A moulded box holds the battery switchgear of an open vehicle and has to stay dry at IP67. It needs a lid; we build 100 a year.

Datum: the centre of the box's rim, X along its length.
- Rim: flat, 280 x 220 mm, 27 mm corner radius.
- Seal: a 3 mm silicone cord in the rim, squeezed by 0.7 mm. It pushes back with about 1.1 N per mm.
- Eight M4 inserts: at X ±128, Y ±98; at X 0, Y ±104; and at X ±134, Y 0.
- Isolator switch: its 31 mm neck comes through at X 50, Y −52. A foam washer, 32 mm inside and 46 mm outside, seals against the lid's underside.

Riders may knock it with a boot. Salt spray and sun.

The lid must stay flat between its screws, or the cord loses its squeeze. The longest gap is 128 mm. I count only a 30 mm strip at the edge, held at both ends: in 3.04 mm aluminium it bows by 1.1 × 128⁴ / (384 × 70,000 × 70) = 0.16 mm. That leaves over 0.5 mm of the 0.7.

A flat sheet is enough, so it is laser cut from 5052-H32, which stands salt well, and powder coated. For 100 a year a moulded lid would need a tool and ribs to be as stiff.

The outline follows the rim, 280 x 220 mm with 27 mm corners, so no edge sticks out to catch a boot. The eight holes are 4.8 mm for M4 screws, which allows for the moulding's shrinkage. The isolator's hole is 32 mm: half a millimetre free round the neck, with the whole foam washer still covered.

The model, in CadQuery:

```python
"""Power box lid."""

import cadquery as cq

HATCH_T = 3.04
BOX_L = 250
BOX_W = 190
BOX_ROUND = 12
BOX_RIM = 15
ISOLATOR_AT = (50, -52)


def lid_screws(length, width):
    x, y = length / 2 + 3, width / 2 + 3
    return [(a * x, b * y) for a in (-1, 1) for b in (-1, 1)] + [(0, b * (y + 6)) for b in (-1, 1)] + [(a * (x + 6), 0) for a in (-1, 1)]


length = BOX_L
width = BOX_W
hole = 32
places = [ISOLATOR_AT]

result = (
    cq.Workplane("XY")
    .rect(length + 2 * BOX_RIM, width + 2 * BOX_RIM)
    .extrude(HATCH_T)
    .edges("|Z")
    .fillet(BOX_ROUND + BOX_RIM)
    .faces(">Z")
    .workplane(origin=(0, 0, HATCH_T))
    .pushPoints(lid_screws(length, width))
    .hole(4.8)
    .pushPoints(places)
    .hole(hole)
)
```
